A box on top of a servo motor carries the power socket and gives room to wire it. Zero is the middle of its foot; Y runs rearward, Z up.

- Base: 70 wide, flat, with four M4 threads at X and Y ±30; washers 9 across. A gasket 3 wide runs in it, 30.2 to 33.2 from the middle on each side; its corners are rounded to 20.5 outside, and so pass inside the screws.
- Socket: flange 50 square, facing forward at Y -35, centred at Z 27; four M3 screws on a 40 square, up to 6 deep; body 36 across behind the flange, pins reaching 17 back.
- Lid: 51 wide, on a face that slopes from Y -28, Z 52 down to Y 23 at 38.5°; two M3 screws at X ±21.5, 3 below the middle of the slope.

Contacts are pushed into the socket from behind, through the lid's opening. Keep below Z 60. IP65, with plugs changed by rough hands. 3,000 a year.

I die cast it in A380, with one slide for the socket's hole, and mill the foot, the socket's seat and the lid's face, since all three must seal.

The walls are 3 thick with 1° of draft, and the front is 5.5 because the plug is wrenched there. The socket's screws need 6 of thread plus the drill's run-out, so the front corners thicken to 9. Ribs inside the side walls carry the lid's screws. The core draws out through the foot, and also forms the sloping opening, which gives fingers a straight way to the pins.

The foot is 70 square and 5 thick, so the box can also be turned on its base. The body is 51.5 wide, which puts its side 4.25 from the front screws' axes. A washer needs 4.5, so the wall is scooped there to a radius of 4.7. The rear screws stand clear behind the body. The top has two shallow pockets.

The model, in CadQuery:

```python
"""Connector box."""

from math import cos, radians, sin, tan
import cadquery as cq

PITCH = {3: 0.5, 4: 0.7, 5: 0.8, 6: 1, 8: 1.25, 20: 1.5, 25: 1.5}
CLEAR = {3: 3.4, 4: 4.5, 5: 5.5, 6: 6.6}
TAP_DRILL = {3: 2.5, 4: 3.3, 5: 4.2, 6: 5, 8: 6.8}
POINT = 140  # angle of the drills' points
DIE_DRAFT = 1
FOOT, FOOT_THICK, FOOT_R, FOOT_SCREW_SPAN = 70, 5, 5, 60
BOX_WIDE, BOX_FRONT, BOX_REAR, BOX_HIGH, BOX_WALL, BOX_FRONT_WALL = 51.5, -35, 23, 52, 3, 5.5
SPLIT_ANGLE, SPLIT_FROM = 38.5, -28
SPLIT_LONG = (BOX_REAR - SPLIT_FROM) / cos(radians(SPLIT_ANGLE))
LID_SCREWS = [(x, 3) for x in (-21.5, 21.5)]
LID_THREAD, LID_BOSS_WIDE, LID_BOSS_IN = 7.5, 9, 18.3
SOCKET_UP = 27
SOCKET_SCREW_SPAN = 40
SOCKET_THREAD, SOCKET_RIB_IN, SOCKET_RIB_DEEP = 6, 17, 9  # blind, in the box's front corners
SOCKET_HOLE_D = 38


def square(span):
    return [(x * span / 2, y * span / 2) for x, y in ((1, 1), (-1, 1), (-1, -1), (1, -1))]


def rounded(wide, deep, radius, centres=((0, 0),)):
    """A sketch of equal rectangles with rounded corners."""
    return cq.Sketch().push(list(centres)).rect(wide, deep).reset().vertices().fillet(radius)


def drill_depth(size, thread):
    """Full-diameter depth of the core hole under a blind thread."""
    return thread + 2.5 * PITCH[size]


def tapped(size, thread, plane, points):
    """Blind tapped holes along the plane's -Z, with their mouths chamfered."""
    r, core, mouth = size / 2, TAP_DRILL[size] / 2, PITCH[size] / 2
    depth = drill_depth(size, thread)
    hole = (
        cq.Workplane("XZ")
        .polyline([
            (0, 0), (r + mouth, 0), (r, -mouth), (r, -thread), (core, -thread),
            (core, -depth), (0, -depth - core / tan(radians(POINT / 2))),
        ])
        .close()
        .revolve(360, (0, 0), (0, 1))
        .val()
    )
    return cq.Workplane(plane).pushPoints(points).eachpoint(lambda loc: hole.moved(loc), True)


SPLIT = cq.Plane(
    origin=(0, (SPLIT_FROM + BOX_REAR) / 2, BOX_HIGH - SPLIT_LONG / 2 * sin(radians(SPLIT_ANGLE))),
    xDir=(1, 0, 0),
    normal=(0, sin(radians(SPLIT_ANGLE)), cos(radians(SPLIT_ANGLE))),
)
SOCKET_SEAT = cq.Plane(origin=(0, BOX_FRONT, SOCKET_UP), xDir=(1, 0, 0), normal=(0, -1, 0))
OPENING_FROM = SPLIT_FROM + 5


def above(plane):
    """A block on the plane, to trim off what stands above it."""
    return cq.Workplane(plane).rect(200, 200).extrude(100)


def box_room():
    """What the die's core leaves free in the box; it rises through the lid's opening."""
    half, front, rear = BOX_WIDE / 2 - BOX_WALL, BOX_FRONT + BOX_FRONT_WALL, BOX_REAR - BOX_WALL
    rib_y = SPLIT.toWorldCoords((*LID_SCREWS[0], -LID_THREAD / 2)).y
    floor = (
        cq.Sketch()
        .push([(0, (front + rear) / 2)])
        .rect(2 * half, rear - front)
        .reset()
        .vertices("<Y")
        .fillet(1.5)
        .reset()
        .vertices(">Y")
        .fillet(2.5)
    )
    # ribs for the lid's screws
    lid_ribs = rounded(2 * (half - LID_BOSS_IN - 0.6), LID_BOSS_WIDE + 3, 2.5, [(-half, rib_y), (half, rib_y)])
    # and for the socket's
    socket_ribs = rounded(2 * (half - SOCKET_RIB_IN), 2 * (SOCKET_RIB_DEEP - BOX_FRONT_WALL), 1.5, [(-half, front), (half, front)])
    roof = (
        cq.Workplane("YZ")
        .polyline([
            (BOX_FRONT, BOX_HIGH - BOX_WALL),
            (OPENING_FROM, BOX_HIGH - BOX_WALL - 0.2),
            (OPENING_FROM + 0.4, BOX_HIGH + 2),
            (BOX_FRONT, BOX_HIGH + 2),
        ])
        .close()
        .extrude(BOX_WIDE, both=True)
    )
    return (
        cq.Workplane("XY")
        .placeSketch(floor)
        .extrude(BOX_HIGH + 1, taper=DIE_DRAFT)
        .cut(cq.Workplane("XY").placeSketch(lid_ribs).extrude(BOX_HIGH + 1, taper=-DIE_DRAFT))
        .cut(cq.Workplane("XY").placeSketch(socket_ribs).extrude(BOX_HIGH + 1, taper=-DIE_DRAFT))
        .cut(roof)
        .cut(above(SPLIT))
    )


def socket_hole():
    """Formed by the die's slide."""
    return cq.Workplane(SOCKET_SEAT).circle(SOCKET_HOLE_D / 2).extrude(-SOCKET_RIB_DEEP - 1.5, taper=3)


def box_body():
    """The outside, as the die's cavity and slide form it."""
    front = BOX_FRONT - 3
    outside = (
        cq.Sketch()
        .push([(0, (front + BOX_REAR) / 2)])
        .rect(BOX_WIDE, BOX_REAR - front)
        .reset()
        .vertices(">Y")
        .fillet(4)
    )
    # room for the front screws' washers
    washers = (
        cq.Workplane("XY")
        .pushPoints(square(FOOT_SCREW_SPAN)[2:])
        .circle(4.7)
        .extrude(BOX_HIGH, taper=-DIE_DRAFT)
    )
    # two shallow pockets behind the socket's flange
    pockets = (
        cq.Workplane("XY", origin=(0, 0, BOX_HIGH))
        .placeSketch(rounded(17, 3.4, 0.8, [(-11.5, BOX_FRONT + 3.3), (11.5, BOX_FRONT + 3.3)]))
        .extrude(-1.2, taper=8)
    )
    foot = cq.Workplane("XY").placeSketch(rounded(FOOT, FOOT, FOOT_R)).extrude(FOOT_THICK, taper=1.5)
    return (
        cq.Workplane("XY")
        .placeSketch(outside)
        .extrude(BOX_HIGH, taper=DIE_DRAFT)
        .cut(above(SPLIT))
        .edges("|Y")
        .edges(">Z")
        .fillet(4)
        .cut(washers)
        .cut(pockets)
        .union(foot)
        .cut(above(SOCKET_SEAT))
    )


foot_holes = (
    cq.Workplane("XY")
    .pushPoints(square(FOOT_SCREW_SPAN))
    .circle(CLEAR[4] / 2)
    .extrude(FOOT_THICK)
)

result = (
    box_body()
    .cut(box_room())
    .cut(socket_hole())
    .cut(foot_holes)
    .cut(tapped(3, SOCKET_THREAD, SOCKET_SEAT, square(SOCKET_SCREW_SPAN)))
    .cut(tapped(3, LID_THREAD, SPLIT, LID_SCREWS))
)
```
